Eight of these a year line the holes through which a combat robot's deck is bolted to its walls. An M6 × 50 bolt enters from outside, passes a 2 mm skin, a loose 6.35 layer, a 3 mm sheet and a 25.4 square 6061 frame tube with 12 mm holes in both walls, and finds a nut in a bent lug that hangs against the tube's inner face; that nut can be up to 1 mm off line in any direction. The joint must clamp skin, tube and lug without crushing the tube or the loose layer, and one bolt may see 1,000 N if an opponent drags at the deck.

The nut's scatter sets the bore. An M6 bolt needs 1 mm all round to find it, so the bore is 8, plain from end to end.

The sleeve takes the clamping force between skin and lug. It reaches from the tube's inner face to the outside of the loose layer, 25.4 + 3 + 6.35 = 34.75, so neither the tube nor that layer is squeezed. The outside is 11.9, to slide into the 12 mm holes, which leaves a wall of 1.95. With chamfers of 0.25 the end face has 45 mm². What presses on it is the bolt's preload, not the 1,000 N: at 5 N m that is about 5 / (0.2 × 0.006) = 4,200 N, or 93 MPa. 6061-T6 yields at about 275 MPa, but beside the weld at only about 115. So the bolts are tightened to 5 N m, and not to the 10 N m that is usual for M6, which would press with about 185 MPa. The 1,000 N falls to the bolt. Along it, that is a quarter of the preload, and the lug stays clamped. Across it, friction of about 0.2 holds only some 840 N: the lug can then slip until the bolt meets the bore, and 1,000 N shears the bolt's 20 mm² with 50 MPa, which is little for a steel screw.

It is turned from 6061 bar, to be welded to the tube. The bead lies on the tube's inner face and has to be dressed flush, because the lug seats there.

The part in CadQuery (millimetres):

```python
"""Deck sleeve."""

import cadquery as cq

TUBE = 25.4
INNER = 3
MIDDLE = 6.35
BOSS_D = 11.9
BOSS_L = TUBE + INNER + MIDDLE
DECK_BOLT_HOLE = 8  # in sleeves and skins: a bolt finds its nut from 1 aside
EDGE = 0.5  # lead-in chamfers
outside = BOSS_D
bore = DECK_BOLT_HOLE
length = BOSS_L
edge = EDGE / 2

result = (
    cq.Workplane("XY")
    .circle(outside / 2)
    .circle(bore / 2)
    .extrude(length)
    .edges("%CIRCLE")
    .chamfer(edge)
)
```
